When a hanging crane bridge is loaded off-centre, one corner tries to rise. A roller just under the runway stops it. Two of these pieces, one on each side of a tube, hold the roller's axle.

Datum: the axis of the level 63.5 mm square tube.

1. The tube has two 9 mm cross holes, 14 mm above and below its axis.
2. The runway's underside is 148.7 mm above the axis, and wider than the tube.
3. The roller is 50 mm in diameter and turns on a sleeve 19 mm across and 63.5 mm long, round an M10 bolt. Its axle sits at 123.2 mm, which leaves a 0.5 mm gap to the runway.
4. That gap is set after hanging, so the axle needs at least 1.5 mm of adjustment up and down.
5. The roller is pushed down with up to 1 kN, shared by two pieces.

Yearly need: 320, for a dry hall.

Half a kilonewton pressing down a short upright piece asks for little strength, so a flat strap will do. It is laser-cut from 6.35 mm S235 and painted. It needs no bend, and one shape serves both sides of the tube.

The strap is 50 mm wide and starts level with the tube's underside. Two 9 mm holes match those in the tube. The axle sits in an upright slot, 14.3 × 10.3 mm, which gives 2 mm of adjustment each way. The M10 bolt clamps both straps against the sleeve, and friction holds the setting. If it slipped, the slot's end would still catch the axle.

The top ends 19 mm above the axle. That leaves 11.8 mm of metal over the slot and 6.5 mm of air under the runway, so the strap can't rub before the roller touches.

The part in OpenSCAD (millimetres):

```openscad
// Roller strap, drawn lying flat: y is the height above the tube's axis, and z runs through the thickness from one face.

$fn = 96;

SIDES = [-1, 1];
CLEAR_8 = 9;
T6 = 6.35;
T10 = 9.53;
RUNWAY_Z = 3850;
GIRDER_H = 125;
GIRDER_Z = 3535;
GIRDER_TOP = GIRDER_Z + GIRDER_H;
END_TUBE_H = 63.5;
END_TUBE_Z = GIRDER_TOP + T10 + END_TUBE_H / 2;
STRAP_W = 50;
STRAP_BOLTS = 14;
BRIDGE_ROLLER_D = 50;
ROLLER_GAP = 0.5;
ROLLER_SLOT = [14.3, 10.3];  // upright; the roller's gap is set with a feeler once the bridge hangs
STRAP_ROLLER_Z = RUNWAY_Z - ROLLER_GAP - BRIDGE_ROLLER_D / 2 - END_TUBE_Z;

module oblong(x0, x1, y0, y1, r) {
    offset(r = r) offset(delta = -r)
        translate([x0, y0]) square([x1 - x0, y1 - y0]);
}

module upright_slot(length, width) {
    hull()
        for (s = SIDES)
            translate([0, s * (length - width) / 2]) circle(d = width);
}

linear_extrude(height = T6)
    difference() {
        oblong(-STRAP_W / 2, STRAP_W / 2, -END_TUBE_H / 2, STRAP_ROLLER_Z + 19, 4);
        for (s = SIDES)
            translate([0, s * STRAP_BOLTS]) circle(d = CLEAR_8);
        translate([0, STRAP_ROLLER_Z])
            upright_slot(ROLLER_SLOT[0], ROLLER_SLOT[1]);
    }
```
